On a robot's gripper, a wrapped pack of tiles stands between a front plate and a back plate. This part closes one side, so that the pack cannot slide out when the arm swings.

- The two plates are 12 mm thick and 260 mm apart, face to face. Their side edges are flush.
- Each edge has three M6 threads in its middle, 20, 150 and 280 mm above the back plate's lower end.
- The pack's underside lies 100 mm below that end. Packs are 150 to 380 mm high and weigh up to 80 kg.
- Sideways push from the pack: 600 N.
- No sharp corners where film could tear.
- Every gram counts against the payload.
- Two a gripper, 6,000 a year.

A flat plate across both edges does the job. I cut it by laser from 6 mm aluminium 6061-T6, which keeps it to about 1.4 kg.

It is 300 mm high, starting level with the back plate's lower end, so even the lowest pack meets 50 mm of it. It is 292 mm wide and overlaps each plate's outer face by 4 mm. The corners have 6 mm radii. The laser leaves the cut edges square, and powder coating thins out on a sharp edge and does not blunt it. Every pack reaches 100 mm below the lower edge and rubs its film there, so all outer edges are rounded to 1 mm on both faces before coating.

Six 6.6 mm holes match the threads. Between the screw lines the span is 272 mm. A full-height push of 600 N gives 600 × 272 / 8 / 1,800 = 11 MPa. If a low pack loads only the bottom 50 mm strip, that becomes 68 MPa, still far below yield.

One shape, with no bends or countersinks, serves both sides.

The part in FreeCAD (millimetres):

```python
"""Side guide. z points up, and the back plate's lower end is at z = -630.
y runs from the front plate to the back plate, whose facing sides are at y = 97 and y = 357."""

import FreeCAD as App
import Part
from FreeCAD import Vector

CLEAR = {3: 3.4, 4: 4.5, 5: 5.5, 6: 6.6, 8: 9, 10: 11, 12: 13.5, 16: 17.5, 20: 24}  # ISO 273

DECK_Y = (-235, 357)
SKIRT_THICK = 12
STRIPPER_Y = (85, 97)
SIDE_GUIDE_THICK = 6
SIDE_GUIDE_Z = (-630, -330)
SIDE_GUIDE_SCREWS = (-610, -480, -350)

STRIPPER_MID = sum(STRIPPER_Y) / 2
GUIDE_SCREWS = [[(y, z) for z in SIDE_GUIDE_SCREWS] for y in (STRIPPER_MID, DECK_Y[1] + SKIRT_THICK / 2)]


def make_side_guide():
    y0, y1 = STRIPPER_Y[0] - 4, DECK_Y[1] + SKIRT_THICK + 4
    z0, z1 = SIDE_GUIDE_Z
    plate = Part.makeBox(SIDE_GUIDE_THICK, y1 - y0, z1 - z0, Vector(0, y0, z0))
    corners = [e for e in plate.Edges if e.BoundBox.XLength > SIDE_GUIDE_THICK / 2]
    plate = plate.makeFillet(6, corners)
    rims = [e for e in plate.Edges if e.BoundBox.XLength < SIDE_GUIDE_THICK / 2]
    plate = plate.makeFillet(1, rims)  # rounded before coating, to spare the film

    holes = [
        Part.makeCylinder(CLEAR[6] / 2, SIDE_GUIDE_THICK, Vector(0, y, z), Vector(1, 0, 0))
        for y, z in GUIDE_SCREWS[0] + GUIDE_SCREWS[1]
    ]
    return plate.cut(holes)


result = make_side_guide()
Part.show(result)
```
